A spring balancer holds up a robot's lower arm. Its springs push on a piston inside a can, and this part carries their pull out through the can's nose to an eye on the arm. Positions run forward from the piston's front face.

- Piston: 22 mm thick with a 24.3 mm hole; in front of it, a collar with a 40.3 mm bore reaches to 52 mm.
- Behind the piston, 28 mm is free before the can's lid.
- Eye: its flat shoulder lies at 680 mm and has an M24 thread 38 mm deep.
- The can's nose guides the part in a greased bronze bush, 40 mm bore and 20 mm long.
- Pull: 13 kN with the arm upright, 28 kN at the end of a 193 mm stroke, repeated in three-shift work.
- The outer end is exposed to factory dust and splashes.

The pull is always tension, so buckling plays no part. Wear in the bush and fatigue at the threads decide the design.

The body is 39.94 mm across, 0.06 mm under the bush, and 680 mm long between two square shoulders, one for the piston and one for the eye. It is ground and hard-chromed, because the same surface slides in bronze and stands in the open.

Both ends step down to M24. The rear stub is 46 mm long: 22 for the piston, then a standard nut, ending 4 mm short of the lid. The front stub is 32 mm, with 25 mm of thread in the eye.

A 19.5 mm undercut, 7 mm long, lets each thread run out. It is the weakest section: 28,000 / 299 = 94 MPa at full stroke and 44 at rest. That range is modest for 42CrMo4, but only with rounded corners. A repeated pull starts cracks at square ones: even the 0.2 mm that a sharp tool leaves would multiply the stress at the eye's shoulder by about four. The undercuts' corners are therefore rounded to 1.6 mm, which brings that down to about two, or 200 MPa at full stroke. The corner at the foot of the piston's shoulder, on the full 24 mm, is rounded to 0.4 mm, which the 0.5 mm chamfer of the piston's hole clears. At the eye the rounding reaches 22.7 mm across, more than the 20.8 mm bore of the thread, so the eye's designer is asked to countersink the thread's mouth to 25 mm. The part is sawn from bright bar and its ends are turned and threaded.

CAD program (FreeCAD, mm):

```python
"""Balancer rod."""

import math
import FreeCAD as App
import Part
from FreeCAD import Vector

SHOULDER_X, SHOULDER_Z = 312, 670
PLAY = 0.06
TRUNNION_X = -380
TRUNNION_Z = 640
CLEVIS_X = -212
CLEVIS_Z = -9
PISTON_Z, PISTON_THICK, ROD_D, ROD_THREAD = -280, 22, 40, 24
EYE_REACH = 80


def spun(points):
    """A solid of revolution about the Z axis, from points (radius, height)."""
    corners = [Vector(r, 0, z) for r, z in points]
    profile = Part.Face(Part.makePolygon(corners + corners[:1]))
    return profile.revolve(Vector(0, 0, 0), Vector(0, 0, 1), 360)


def circles(shape, radius):
    return [e for e in shape.Edges if isinstance(e.Curve, Part.Circle) and abs(e.Curve.Radius - radius) < 0.01]


PIN_REACH = math.hypot(SHOULDER_X - TRUNNION_X, SHOULDER_Z - TRUNNION_Z) - math.hypot(CLEVIS_X, CLEVIS_Z)  # trunnion to clevis, springs at their longest
ROD_LENGTH = round(PIN_REACH - EYE_REACH - PISTON_Z)
UNDERCUT_D, UNDERCUT_R, SEAT_R = 19.5, 1.6, 0.4  # undercuts, the radius of their corners, and that of the corner at the piston's shoulder

start, end = -PISTON_THICK - 24, ROD_LENGTH + 32
lead = 0.5
thread_r, rod_r, undercut_r = ROD_THREAD / 2, (ROD_D - PLAY) / 2, UNDERCUT_D / 2

rod = spun([
    (0, start),
    (thread_r - lead, start),
    (thread_r, start + lead),
    (thread_r, -20),
    (undercut_r, -20),
    (undercut_r, -13),
    (thread_r, -13),
    (thread_r, 0),
    (rod_r - lead, 0),
    (rod_r, lead),
    (rod_r, ROD_LENGTH - lead),
    (rod_r - lead, ROD_LENGTH),
    (undercut_r, ROD_LENGTH),
    (undercut_r, ROD_LENGTH + 7),
    (thread_r, ROD_LENGTH + 7),
    (thread_r, end - lead),
    (thread_r - lead, end),
    (0, end),
])

# Square corners would start fatigue cracks
rod = rod.makeFillet(UNDERCUT_R, circles(rod, undercut_r))
rod = rod.makeFillet(SEAT_R, [e for e in circles(rod, thread_r) if abs(e.CenterOfMass.z) < 0.01])

result = rod
Part.show(result)
```
